- 20,000 a year of a raised, coloured eye for a tin toy robot.
- Datum: the eye's centre on the head's surface, a cylinder 28.6 across with a 0.25 wall and a vertical axis.
- The head has two upright slots, 3.7 high and 0.9 wide, for holding it, from 4.1 to 5.0 either side of the centre. The inside can be reached during assembly.
- It should look about 8 across and stand about 4 proud.
- A child may pull it straight out with 90 N; it must not come off. No sharp edge may face outward.
- Dry indoor use.

Ninety newtons on a piece this small rules out glue as the only hold, so the eye brings its own tabs. It is a drawn button of 0.25 mm tinplate, DC01, 7.6 mm across and 3.6 mm high, with a coned edge and a slight dome in the middle. The cut edge of the skirt faces the head.

Two ears are left on the blank and wiped down into tabs 3.4 mm wide, which pass through the slots with 0.15 mm at each end. Inside, the tips are clinched toward each other along the curved wall, 2.6 mm long. In plain tension the pair sees 90/(2 × 3.4 × 0.25) = 53 MPa, so the tabs won't tear. The doubtful point is the folds opening, and that needs a pull test.

Drawing and tabs come from one blank, so each eye is a single piece with no fastener.

CAD program (build123d, mm):

```python
"""Eye. Its origin is the eye's centre on the head's surface: z points out of the head, y up."""

from math import asin, cos, degrees, radians, sin, sqrt
from build123d import *

TIN = 0.25
FOLD_R = TIN / 2  # inside every folded tab
HEAD_R = 14.3
EYE_R = 3.8
EYE_H = 3.6
EYE_SKIRT, EYE_FACE_R, EYE_DOME = 2.1, 2.7, 0.35
EYE_TAB_W, EYE_TAB_X = 3.4, 4.4
FACE_TAB_TIP = 2.6  # clinched toward each other inside the head


def polar(r, angle):
    return Vector(r * cos(radians(angle)), r * sin(radians(angle)))


def strip(t, r, *points):
    """Section of a sheet of thickness t whose middle runs through the points, with the inside radius r at each."""
    with BuildSketch() as section:
        with BuildLine():
            FilletPolyline(*points, radius=r + t / 2)
        trace(line_width=t)
    return section.sketch


def course(start, heading, moves, t):
    """The middle line of a bent strip. A move is a straight length, or a bend (angle, inside radius)."""
    at = Vector(start)
    with BuildLine() as line:
        for move in moves:
            if isinstance(move, tuple):
                at = JernArc(at, polar(1, heading), move[1] + t / 2, move[0]) @ 1
                heading += move[0]
            elif move > 0:
                at = PolarLine(at, move, heading) @ 1
    return line.line, at


def tab_moves(t, moves, folded):
    """A tab's course. Until it is folded at assembly, its last bend is straight."""
    *stem, (angle, r), tip = moves
    return moves if folded else (*stem, radians(abs(angle)) * (r + t / 2) + tip)


def tab(at, way, side, width, moves, folded=True, t=TIN):
    """A round-ended tab that leaves `at` along `way`; its positive bends turn toward `side`."""
    plane = Plane(at, x_dir=way, z_dir=Vector(way).cross(Vector(side)))
    line, end = course((0, 0), 0, tab_moves(t, moves, folded), t)
    with BuildPart() as part:
        with BuildSketch(plane):
            trace(line.edges(), line_width=t)
        extrude(amount=width / 2, both=True)
        tip = plane.from_local_coords(end)
        corners = part.edges().filter_by(lambda e: abs(e.length - t) < 1e-4).sort_by(lambda e: (e.center() - tip).length)[:2]
        fillet(corners, min(width / 2, moves[-1]) - 0.05)
    return part.part


def face_tab_fold(x):
    """For a tab that enters the head x beside a plane through its axis, and is clinched toward that plane:
    how deep under the head's tangent there its fold begins, and the fold's angle."""
    inside, root = HEAD_R - TIN, x - TIN / 2 - FOLD_R
    lean = asin(root / (inside - FOLD_R)) - asin(FACE_TAB_TIP / 2 / inside)
    return HEAD_R - sqrt((inside + FOLD_R) ** 2 - root ** 2), 90 + degrees(lean)


def eye_section(bottom=0):
    r, face = EYE_R - TIN / 2, EYE_H - EYE_DOME - TIN / 2
    return strip(TIN, 2 * TIN, (0, face + EYE_DOME), (EYE_FACE_R / 4, face + EYE_DOME), (EYE_FACE_R * 0.6, face),
                 (EYE_FACE_R, face), (r, EYE_SKIRT), (r, bottom))


folded = True

section = eye_section()
depth, angle = face_tab_fold(EYE_TAB_X)
root = EYE_TAB_X - TIN / 2 - FOLD_R
tabs = [tab((s * root, 0, TIN / 2), (s, 0, 0), (0, 0, -1), EYE_TAB_W,
            ((90, FOLD_R), depth - FOLD_R, (angle, FOLD_R), FACE_TAB_TIP), folded) for s in (1, -1)]
with BuildPart() as eye:
    with BuildSketch():
        Rectangle(2 * root, EYE_TAB_W)
        Circle(EYE_R - TIN / 2, mode=Mode.SUBTRACT)
    extrude(amount=TIN)
    with BuildSketch(Plane.YZ):
        add(section)
    revolve(axis=Axis.Z)
    add(tabs)

result = eye.part
```
